We need 12 plain legs a year for a welded gantry portal whose carriage can push it sideways, along the beam, with 1,000 N shared by two legs. Measured from the top of the foot plate (110 × 280 mm), the beam is welded to the leg's inward face between 960 and 1,060 mm, and two tie flanges, 116 wide and 130 high, are welded to the same face at 195 and 685 mm; that face lies 50 mm from the foot's centre. Some legs also take a small welded block at 778 mm or an earth stud at 460 mm, and the closed top may not rise above the beam, in a dry hall with solvent vapour about.

All the joints are welds on flat faces, so a rectangular tube in S235 is the natural leg. It is 60 × 100 mm with a 3 mm wall, sawn square to 1,055 mm and painted after welding. There are no holes, so only the two sawn ends need deburring.

The 100 mm side points inward, which puts the mating face 50 mm from the centre. Sideways push bends the tube about its weaker axis. Taking the foot as a hinge, 500 N × 960 mm at the beam's lower edge over a section modulus of about 18,200 mm³ gives 26 N/mm², well within S235.

The tube stops 5 mm below the beam's top. A push-in plug with a 5 mm head then closes it flush.

The model, in CadQuery:

```python
"""Leg."""

import cadquery as cq

TOP = 1200
TUBE = 60
DEEP = 100
WALL = 3
R = 2 * WALL  # EN 10219
FOOT_T = 15
FOOT_Z = 125
PLUG_T = 5  # the push-in plug is not drawn here; only the thickness of its head sets the leg's length
LEG_Z = FOOT_Z + FOOT_T
LEG = TOP - PLUG_T - LEG_Z

bore = (
    cq.Workplane("XY")
    .rect(TUBE - 2 * WALL, DEEP - 2 * WALL)
    .extrude(LEG)
    .edges("|Z")
    .fillet(R - WALL)
)

result = (
    cq.Workplane("XY")
    .rect(TUBE, DEEP)
    .extrude(LEG)
    .edges("|Z")
    .fillet(R)
    .cut(bore)
)
```
